The raised roof of a vehicle's vent deck lacks its front end. That end is this part: it joins roof, side walls and ledge, lets in cooling air and carries a camera.

Datum: x aft from the roof's foremost line, y from the centre, z up from the ledge.
- Ledge: 1.5 mm steel, with an opening that starts at x = 30 (half width 275) and widens to ±365 at x = 95.
- Side walls: 1.5 mm steel, outer faces at y = ±395, from x = 80 aft, 105 mm high. From there the roof's edges slope in 35 mm and up 30 mm.
- Top sheet: z = 135; its front edge is at x = 35, y = ±274, and its corners run to x = 98, y = ±360.
- Camera: 0.22 kg, on the centre line, two M5 threads 24 mm apart across the vehicle; its foot may sit on a slope.
- Air for an oil cooler enters here too.
- Rain and sun. 60 a year.

Everything round this piece is 1.5 mm steel, so it is the same sheet and welds to it without a change of metal. It is laser-cut and folded.

One blank gives six facets: a front wall 570 mm wide, two corner walls that run back to the side walls, and a bevel over each. Each bevel is folded from its own wall, which leaves only the two short seams between bevels to weld. The walls are 105 mm high and stand on the ledge 30 mm outside its opening. The bevels rise 30 mm and meet the top sheet's edge.

Each corner wall has fifteen slots, 30 x 8 mm, in three columns: about 68 cm² of air in all. The front wall is plain. The camera's two 5.5 mm holes are in the middle bevel, and its screws go in from inside.

CAD program (FreeCAD, mm):

```python
"""Front roof cap. The brief's datum, on the roof's foremost line at the ledge, is at x = -795, y = 0, z = 1345 here."""

import math
import FreeCAD as App
import Part
from FreeCAD import Vector

SIDES = (-1, 1)
X = Vector(1, 0, 0)
Z = Vector(0, 0, 1)
CLEAR = {3: 3.4, 4: 4.5, 5: 5.5, 6: 6.6, 8: 9, 10: 11, 12: 13.5, 16: 17.5}


def grid(xs, ys):
    return [(x, y) for x in xs for y in ys]


def both(half, middle=0):
    return (middle - half, middle + half)


def row(count, pitch, middle=0):
    return [middle + (k - (count - 1) / 2) * pitch for k in range(count)]


DECK_T = 1.5
DECK_TOP = 1345
ROOF_Y = 395
EAVES_Z = 1450
ROOF_Z = 1480
ROOF_INSET = 35
ROOF_PLAN = [(-795, -285), (-715, -ROOF_Y), (813, -ROOF_Y), (855, -335)]
SLOT_L, SLOT_W, SLOT_PITCH, SLOT_ROWS = 30, 8, 40.5, row(5, 17)
ROOF_SLOT_Z = 1398
CAMERA_SCREWS = grid([0], both(12))


def at(origin, z, x):
    """A placement by its origin, normal and x direction."""
    return App.Placement(origin, App.Rotation(x, z.cross(x), z, "ZXY"))


def edges_of(points):
    return list(zip(points, [*points[1:], points[0]]))


def whole(half):
    """A plan from its left half."""
    return half + [(x, -y) for x, y in reversed(half)]


def polygon(points):
    return Part.Face(Part.makePolygon([*points, points[0]]))


def discs(view, points, d, depth):
    """Round cutters that go into the piece, against the view's normal."""
    tools = [Part.makeCylinder(d / 2, depth, Vector(x, y, -depth)) for x, y in points]
    return Part.makeCompound(tools).transformed(view.toMatrix())


def slots(view, points, length, width, depth):
    """Slot cutters that go into the piece, against the view's normal."""
    a, r = (length - width) / 2, width / 2
    outline = Part.Wire([
        Part.LineSegment(Vector(-a, -r, 0), Vector(a, -r, 0)).toShape(),
        Part.Arc(Vector(a, -r, 0), Vector(a + r, 0, 0), Vector(a, r, 0)).toShape(),
        Part.LineSegment(Vector(a, r, 0), Vector(-a, r, 0)).toShape(),
        Part.Arc(Vector(-a, r, 0), Vector(-a - r, 0, 0), Vector(-a, -r, 0)).toShape(),
    ])
    slot = Part.Face(outline).extrude(Vector(0, 0, -depth))
    tools = [slot.translated(Vector(x, y, 0)) for x, y in points]
    return Part.makeCompound(tools).transformed(view.toMatrix())


def normal_of(facet):
    return sum((a.cross(b) for a, b in edges_of(facet)), Vector()).normalize()


def inset(points, by):
    """A flat polygon with each edge moved inward by its own amount."""
    points = [Vector(*p) for p in points]
    normal = normal_of(points)
    inward = [normal.cross(b - a).normalize() for a, b in edges_of(points)]
    moved = []
    for k, p in enumerate(points):
        m, n, c = inward[k - 1], inward[k], inward[k - 1].dot(inward[k])
        moved.append(p + (m * (by[k - 1] - c * by[k]) + n * (by[k] - c * by[k - 1])) / (1 - c * c))
    return moved


def shared(f, g):
    """The numbers of the edge that two facets share, in each of them."""
    for m, (a, b) in enumerate(edges_of(f)):
        for n, (c, d) in enumerate(edges_of(g)):
            if (a == d and b == c) or (a == c and b == d):
                return m, n
    return None


def alike(f, g):
    """Facet g, turned to face the same side of the sheet as f."""
    m, n = shared(f, g)
    return g[::-1] if f[m] == g[n] else g


def corner(f, g):
    return normal_of(f).getAngle(normal_of(alike(f, g)))


def folded(facets, t, inward, beside=()):
    """A folded sheet from the flat facets of one of its faces; the metal lies toward inward of the first.
    Each facet is bent off the first earlier one that shares an edge with it. Other shared edges, and those shared with the facets beside, are corner seams."""
    r = t
    facets, beside = list(facets), list(beside)
    if normal_of(facets[0]).dot(inward) > 0:
        facets[0] = facets[0][::-1]
    parents = [None] + [next(i for i in range(j) if shared(facets[i], facets[j])) for j in range(1, len(facets))]
    for j in range(1, len(facets)):
        facets[j] = alike(facets[parents[j]], facets[j])
    back, bends = [[0] * len(f) for f in facets], []
    for i, f in enumerate(facets):
        for j, g in enumerate(facets + beside):
            if i != j and shared(f, g):
                m, n = shared(f, g)
                if j < len(facets) and parents[j] == i:
                    convex = (sum(g, Vector()) / len(g) - f[m]).dot(normal_of(f)) < 0
                    back[i][m] = back[j][n] = (r + (t if convex else 0)) * math.tan(corner(f, g) / 2)
                    bends.append((i, m, j, n, convex))
                elif j != parents[i]:
                    back[i][m] = t * math.tan(corner(f, g) / 2) + (0.15 if j < len(facets) else 0.02)
    flats = [inset(f, by) for f, by in zip(facets, back)]
    solids = [polygon(f).extrude(normal_of(f) * -t) for f in flats]
    for i, m, j, n, convex in bends:
        (a, b), (d, c), out = edges_of(flats[i])[m], edges_of(flats[j])[n], normal_of(flats[i])
        along, count = (b - a).normalize(), len(flats[i])
        relief = [t if any(k == i and e == (m + way) % count for k, e, *_ in bends) else 0 for way in SIDES]
        start = a + along * max(relief[0], (c - a).dot(along))
        end = b - along * max(relief[1], (b - d).dot(along))
        strip = polygon([start, end, end - out * t, start - out * t])
        angle = math.degrees(corner(facets[i], facets[j]))
        if convex:
            solids.append(strip.revolve(a - out * (r + t), along, angle))
        else:
            solids.append(strip.revolve(a + out * r, along * -1, angle))
    return solids[0].multiFuse(solids[1:], 1e-5).removeSplitter()


def level(plan, z):
    return [Vector(p[0], p[1], z) for p in plan]


def skirt(upper, lower):
    """The facets between two closed rings of corners."""
    return [[a, b, d, c] for (a, b), (c, d) in zip(edges_of(upper), edges_of(lower))]


def wall_view(a, b, z):
    """The outer face of the upright wall from a to b of a plan, about its middle at height z."""
    along = (Vector(*b) - Vector(*a)).normalize()
    return at(Vector((a[0] + b[0]) / 2, (a[1] + b[1]) / 2, z), along.cross(Z), along)


ROOF_TOP = inset(whole(ROOF_PLAN), [ROOF_INSET] * 8)


def bevel_view(k):
    """The outer face of the roof's bevel over wall k, about its middle: y along it, x down it."""
    wall = wall_view(*edges_of(whole(ROOF_PLAN))[k], EAVES_Z)
    down = wall.Rotation.multVec(Z) * ROOF_INSET - Z * (ROOF_Z - EAVES_Z)
    return at(wall.Base - down / 2, down.cross(wall.Rotation.multVec(X)), down)


def roof_facets():
    """The upper tier's top, its eight bevels and its eight walls."""
    top, eaves, foot = level(ROOF_TOP, ROOF_Z), level(whole(ROOF_PLAN), EAVES_Z), level(whole(ROOF_PLAN), DECK_TOP)
    return top, skirt(top, eaves), skirt(eaves, foot)


def roof_cap(middle, inward):
    """An end wall and its two cut corners, each with its bevel; it carries a camera."""
    top, bevels, walls = roof_facets()
    three = (middle, middle - 1, (middle + 1) % 8)
    cap = folded([ring[k] for ring in (walls, bevels) for k in three], DECK_T, inward, beside=[top, *(ring[k] for ring in (walls, bevels) for k in (1, 5))])
    return cap.cut(discs(bevel_view(middle), CAMERA_SCREWS, CLEAR[5], DECK_T))


cap = roof_cap(7, X)
for k in (0, 6):
    view = wall_view(*edges_of(whole(ROOF_PLAN))[k], ROOF_SLOT_Z)
    cap = cap.cut(slots(view, grid(row(3, SLOT_PITCH), SLOT_ROWS), SLOT_L, SLOT_W, DECK_T))

result = cap
Part.show(result)
```
